Two pinions on a steering unit are held on their shafts from above, each by one M6 countersunk screw in the shaft's end. One part should serve both, which makes 800 a year. The bores are 20 and 12 mm, with keyways reaching 12.8 and 7.8 mm from the axis, and each shaft ends 2 mm below its pinion's top face. The screw must clamp the pinion, not the shaft. A vehicle's chassis plate lies 6.5 mm above the higher pinion and needs a few millimetres of air. The tooth roots lie on a 58.5 mm circle, and the place is greasy but otherwise mild.

Height decides the shape. A plain disc of 2.5 mm keeps 4 mm of air under the chassis, but an M6 countersink is about 3.4 mm deep and would break through it. So I turn a boss of 11.6 mm on the underside, 1.5 mm long. It gives the screw's cone 4 mm of steel and dips into the pinion's bore.

The boss suits the smaller bore of 12 mm and simply hangs free in the 20 mm one, so a single part fits both. It ends 0.5 mm above the shaft, so the screw's force goes into the pinion.

The disc is 42 mm across. It covers both keyways and holds the keys in, and it stays well inside the tooth roots. Mild steel from the bar, blackened, is enough for a part that only clamps.

The part in CadQuery (millimetres):

```python
"""Pinion washer."""

import cadquery as cq

CLEARANCE = {6: 6.6}
SUNK_HEAD = 2.24  # ISO 10642 head over the screw's size

WASHER_D = 42
WASHER_T = 2.5
BOSS_D = 11.6
WASHER_BOSS = 1.5
EDGE = 0.3
SCREW = 6

boss = (
    cq.Workplane("XY")
    .circle(BOSS_D / 2)
    .extrude(-WASHER_BOSS)
    .faces("<Z")
    .edges()
    .chamfer(EDGE)
)

result = (
    cq.Workplane("XY")
    .circle(WASHER_D / 2)
    .extrude(WASHER_T)
    .edges("%CIRCLE")
    .chamfer(EDGE)
    .union(boss)
    .faces(">Z")
    .workplane(origin=(0, 0, WASHER_T))
    .cskHole(CLEARANCE[SCREW], SUNK_HEAD * SCREW, 90)
)
```
